For the rotor drive of a toy quadcopter, design the large gear of a single 6:1 stage. It turns at 4,900 rpm and carries 3.5 mN m, 8 mN m at the motor's limit.

Take the lower face of the bush above it as datum and measure down. The pinion is nylon: 9 teeth, module 0.3, 20 degrees, shift +0.45, tip 3.5 mm, thinned by 0.02 mm, on 9.45 mm centres. Its full teeth run from 0.8 to 3.2 mm down, pointed ends from there to 3.8. Backlash is 0.1 mm in all. The gear slides up into mesh blind.

The steel shaft has a knurl 1.55 mm ±0.03 over its crests and 2.6 mm long, standing on a 2.6 mm head that pulls the gear up with 0.3 N. The gear runs against the bush, 4 mm across, with 0.2 mm of end play. A fixed cage leaves 8.6 mm radius. Quantity: 400,000 a year.

Acetal suits this wheel: it slides dry on bronze and nylon, and moulds true at module 0.3. It has 54 teeth with a shift of -0.45 to pair with the pinion, and an outside diameter of 16.5 mm, which clears the cage by 0.3 mm.

The teeth are 1.8 mm wide. Their upper 0.3 mm is pointed, because that end meets the pinion first. A 3.6 mm hub rises to 3 mm, so its face alone touches the bush and the teeth run 1.2 mm below it.

The bore is 1.46 mm, so the knurl bites by 0.09 mm. At 8 mN m the grip carries 10 N over about 11 mm² above the bore's lead-in, or 0.9 MPa. Lift comes through the shaft's head, not the press fit.

The web is 0.9 mm with five 3.2 mm holes to save weight. A 5 mm foot under it takes the mould's gates outside the shaft's head, leaving both faces that set the end play clean.

CAD program (build123d, mm):

```python
"""Main gear. z runs up from its lower face; the bush's lower face, the brief's datum, is at z = 3.2, or at 3 when lift has taken up the end play."""

import math
from build123d import *

LEAD_IN = 0.3
ROOT_ROUND = 0.4
BITE = 0.09  # of a knurl or crush rib in plastic, on the diameter
MODULE = 0.3
GEAR_TEETH = 54
SHIFT = 0.45
BACKLASH = 0.1
PRESSURE_ANGLE = 20
PINION_THINNING = 0.02
DEDENDUM = 1.35
GEAR_ROOF = 0.3
ROOF_THINNING = 0.25
ROOF_DROP = 0.28
GEAR_WIDTH, GEAR_WEB, GEAR_RIM_D, GEAR_HUB_D, GEAR_HUB_H = 1.8, 0.9, 13.4, 3.6, 3
GEAR_HOLES, GEAR_HOLE_D, GEAR_HOLE_R = 5, 3.2, 4.5
GEAR_FOOT_D = 5  # the hub under the web takes the mould's gates outside the shaft's head
SHAFT_SEAT_D = 1.55
BASE = (Align.CENTER, Align.CENTER, Align.MIN)


def turned(*points):
    """The solid that the profile (radius, z) sweeps round z; its ends close on the axis."""
    outline = [(0, points[0][1]), *points, (0, points[-1][1])]
    return Solid.revolve(Face(Wire.make_polygon([(r, 0, z) for r, z in outline])), 360, Axis.Z)


def toothed(teeth, shift, tip_r, thinning):
    """An involute wheel with a tooth on +x; thinning is its share of the backlash."""
    alpha, pitch_r = math.radians(PRESSURE_ANGLE), MODULE * teeth / 2
    base_r, root_r = pitch_r * math.cos(alpha), pitch_r - MODULE * (DEDENDUM - shift)
    thick = MODULE * (math.pi / 2 + 2 * shift * math.tan(alpha)) - thinning
    involute = lambda a: math.tan(a) - a
    half = lambda r: thick / (2 * pitch_r) + involute(alpha) - involute(math.acos(min(base_r / r, 1)))
    spot = lambda r, a: (r * math.cos(a), r * math.sin(a))
    start = max(base_r, root_r)
    radii = [start + (tip_r - start) * k / 4 for k in range(5)]
    step = 2 * math.pi / teeth
    with BuildLine() as tooth:
        for way in (-1, 1):
            Spline([spot(r, way * half(r)) for r in radii])
            if start > root_r:
                Line(spot(root_r, way * half(start)), spot(start, way * half(start)))
        ThreePointArc(spot(tip_r, -half(tip_r)), spot(tip_r, 0), spot(tip_r, half(tip_r)))
        ThreePointArc(spot(root_r, half(start)), spot(root_r, step / 2), spot(root_r, step - half(start)))
    return Face(Wire([edge.rotate(Axis.Z, 360 * k / teeth) for k in range(teeth) for edge in tooth.edges()]))


def roofed(teeth, shift, tip_r, thinning, back, eaves, ridge):
    """Teeth of full form from z = back to eaves, which taper from there to ridge, so that their slopes turn the wheels into mesh."""
    full, pointed = (toothed(teeth, shift, tip_r - k * ROOF_DROP, thinning + k * ROOF_THINNING).outer_wire() for k in (0, 1))
    return Solid.make_loft([Pos(0, 0, back) * full, Pos(0, 0, eaves) * full, Pos(0, 0, ridge) * pointed], ruled=True)


with BuildPart() as gear:
    add(roofed(GEAR_TEETH, -SHIFT, MODULE * (GEAR_TEETH / 2 + 1 - SHIFT), BACKLASH - PINION_THINNING, 0, GEAR_WIDTH - GEAR_ROOF, GEAR_WIDTH))
    Cylinder(GEAR_RIM_D / 2, GEAR_WIDTH - GEAR_WEB, align=BASE, mode=Mode.SUBTRACT)
    Cylinder(GEAR_HUB_D / 2, GEAR_HUB_H, align=BASE)
    Cylinder(GEAR_FOOT_D / 2, GEAR_WIDTH - GEAR_WEB, align=BASE)
    circles = gear.edges().filter_by(lambda edge: edge.is_closed)
    fillet(circles.filter_by_position(Axis.Z, GEAR_WIDTH - GEAR_WEB, GEAR_WIDTH), ROOT_ROUND / 2)
    with PolarLocations(GEAR_HOLE_R, GEAR_HOLES, 20):
        Hole(GEAR_HOLE_D / 2)
    bore = (SHAFT_SEAT_D - BITE) / 2
    add(turned((bore + 0.15, 0), (bore, LEAD_IN), (bore, GEAR_HUB_H)), mode=Mode.SUBTRACT)

result = gear.part
```
